- Covers a motor controller on a drone's arm, against rain and knocks, while the rotors' air cools it.
- Datum: the point under the controller's centre, on the flat metal sheet that it sits on; x along its length, y vertical, z away from the sheet.
- Controller: potted, 118 × 60 mm, standing 32 mm high. Its cooling fins run along y.
- The sheet has M3 nuts at x ±30, y ±47.
- Motors above and below leave 112 mm in y.
- The downwash runs along y.
- Sun, rain, -10 to +40 °C, and vibration at 49 to 62 Hz.
- 1,200 a year; low weight, as it hangs at the arm's end.

At 1,200 a year a mould is reasonable, and ASA stands sunlight without paint. The case is a shell of 152 × 104 × 44 mm with 1.4 mm walls. It leaves about 10 mm over the fins.

Seven louvres in each long wall, above and below, let the downwash in and out along the fins. They widen from 8 to 11.5 mm towards the rim, where they are open, so the mould's core forms them without slides. Two windows of 30 × 42 mm in the outer face let out more heat. The case therefore isn't watertight: the upper louvres open about a third of its top to the sky, so it keeps off only part of the rain, and relies on a sealed controller.

The four screws stand in channels that run down to the rim. There they clamp only 1.4 mm of plastic against the sheet, so short M3 screws do, and the tall walls aren't squeezed. The walls have 3° of draft, and the outer edge is bevelled by 8 mm. Inside corners are rounded by 0.6 mm.

CAD program (CadQuery, mm):

```python
"""Controller case."""

import math
import cadquery as cq

INNER_R = 0.6
CASE_L, CASE_W, CASE_H, CASE_R, CASE_BEVEL, CASE_DRAFT, CASE_WALL = 152, 104, 44, 10, 8, 3, 1.4
CASE_VENT, CASE_VENT_X, CASE_SCREW_X, CASE_SCREW_Y, CASE_CHANNEL = (30, 42), 27, 30, 47, 8
LOUVRES_X, LOUVRE_W, LOUVRE_H = (-57, -43, -14, 0, 14, 43, 57), 8, 33  # above and below the fins, so that the downwash runs along them
BOTH = (1, -1)


def tan(angle):
    return math.tan(math.radians(angle))


def four(x, y):
    return [(i * x, j * y) for i in BOTH for j in BOTH]


def case_form(wall):
    """The controller case's body, a wall inside its skin, with four channels for its screws."""
    lean, shoulder = tan(CASE_DRAFT), CASE_H - CASE_BEVEL
    sections = []
    for z, inset in ((0, wall), (shoulder - 0.4 * wall, wall + lean * (shoulder - 0.4 * wall)), (CASE_H - wall, 0.4 * wall + lean * shoulder + CASE_BEVEL)):
        section = cq.Sketch().rect(CASE_L - 2 * inset, CASE_W - 2 * inset).vertices().fillet(CASE_R + 2 - inset)
        sections.append(section.moved(cq.Location(cq.Vector(0, 0, z))))
    channels = (
        cq.Workplane("XY", origin=(0, 0, -1 if wall else CASE_WALL))
        .pushPoints(four(CASE_SCREW_X, CASE_SCREW_Y + 6))
        .slot2D(CASE_CHANNEL + 12 + 2 * wall, CASE_CHANNEL + 2 * wall, 90)
        .extrude(CASE_H + 2, taper=-1)
    )
    return cq.Workplane("XY").placeSketch(*sections).loft(ruled=True).cut(channels)


def case_room():
    return case_form(CASE_WALL).edges().filter(lambda edge: edge.BoundingBox().zmax > 0.01).fillet(INNER_R)


def case_louvres():
    """Slots in both long walls. They are open at the rim, so that the core forms them."""
    foot = LOUVRE_W / 2 + LOUVRE_H * tan(CASE_DRAFT)
    louvre = (
        cq.Workplane("XZ")
        .polyline([(-foot, 0), (foot, 0), (LOUVRE_W / 2, LOUVRE_H), (-LOUVRE_W / 2, LOUVRE_H)])
        .close()
        .extrude(CASE_W, both=True)
        .edges("|Y")
        .edges(">Z")
        .fillet(2)
        .val()
    )
    return (
        cq.Workplane("XY")
        .pushPoints([(x, 0) for x in LOUVRES_X])
        .eachpoint(lambda place: louvre.moved(place))
        .combine()
    )


def make_controller_case():
    vents = (
        cq.Workplane("XY", origin=(0, 0, CASE_H))
        .pushPoints([(CASE_VENT_X, 0), (-CASE_VENT_X, 0)])
        .rect(*CASE_VENT)
        .extrude(-CASE_WALL)
        .edges("|Z")
        .fillet(2)
    )
    screws = cq.Workplane("XY").pushPoints(four(CASE_SCREW_X, CASE_SCREW_Y)).circle(1.7).extrude(CASE_WALL)
    return case_form(0).cut(case_room()).cut(case_louvres()).cut(vents).cut(screws)


result = make_controller_case()
```
